- Stands a slim mast upright on a survey vehicle's top plate. One carries a radio beacon, another an antenna.
- The masts are 23.95 mm in diameter, up to 260 mm tall and about 0.3 kg. Water drag on one at 1 m/s stays under 10 N.
- The plate beneath is 15 mm polyethylene and can take M5 inserts, with screws from above.
- Cables, a bracket and a flasher stand close by, so the socket must stay within a circle of 58 mm.
- The crew changes a mast on deck with a hex key, without unbolting anything else.
- Sea water to 2,000 m; two a year.

A round mast in a small space asks for a turned cup with a flange. I make it from 316 bar, which needs no coating on a vehicle that is rinsed with fresh water after each dive. It can still pit in the tight, blind gap round the mast's foot, where salt water would stay, so the foot goes in with waterproof grease.

The bore is 24 mm, so the mast slides in with 0.05 mm of play, and 22 mm deep, which holds it upright. A 4 mm floor carries its foot. One M4 set screw, 17 mm up in the 4 mm wall, locks the mast, and a hex key frees it.

The flange is 52 mm across and 4 mm thick, inside the 58 mm allowed. Its three M5 screws lie on a 42 mm circle. With 8.5 mm heads they clear the 32 mm barrel by 0.75 mm and stay inside the flange's edge by the same amount, so the socket can't be much smaller. Three screws are enough to keep it from rocking.

The model, in FreeCAD:

```python
"""Mast socket."""

from math import cos, radians, sin
import FreeCAD as App
import Part
from FreeCAD import Vector

CLEAR = {3: 3.4, 4: 4.5, 5: 5.5, 6: 6.6, 8: 9.0}
MAST_D, SOCKET_FLANGE, SOCKET_H, SOCKET_PCD, SOCKET_SET_Z = 24, 4, 26, 42, 17
SOCKET = [(0, 0), (26, 0, -0.3), (26, SOCKET_FLANGE, -0.3), (16, SOCKET_FLANGE), (16, SOCKET_H, -0.5), (MAST_D / 2, SOCKET_H, -0.5), (MAST_D / 2, SOCKET_FLANGE), (0, SOCKET_FLANGE)]
UP = Vector(0, 0, 1)


def section_of(corners):
    """The half section (r, z) of a turned piece, a negative size being a chamfer."""
    places = [Vector(c[0], 0, c[1]) for c in corners]
    points = []
    for k, corner in enumerate(corners):
        here = places[k]
        if len(corner) == 3:
            for neighbour in (places[k - 1], places[(k + 1) % len(places)]):
                way = (neighbour - here).normalize()
                points.append(here + way * -corner[2])
        else:
            points.append(here)
    return Part.Face(Part.makePolygon(points + points[:1]))


def circle_of(pcd, count, start=0):
    return [(pcd / 2 * cos(radians(start + 360 * k / count)), pcd / 2 * sin(radians(start + 360 * k / count))) for k in range(count)]


SOCKET_HOLES = circle_of(SOCKET_PCD, 3, 60)

socket = section_of(SOCKET).revolve(Vector(0, 0, 0), UP, 360)
holes = [Part.makeCylinder(CLEAR[5] / 2, SOCKET_FLANGE + 2, Vector(x, y, -1), UP) for x, y in SOCKET_HOLES]
# the set screw's hole, through one wall only
holes.append(Part.makeCylinder(4 / 2, 6 + 1, Vector(16 - 6, 0, SOCKET_SET_Z), Vector(1, 0, 0)))
for hole in holes:
    socket = socket.cut(hole)

result = socket.removeSplitter()
Part.show(result)
```
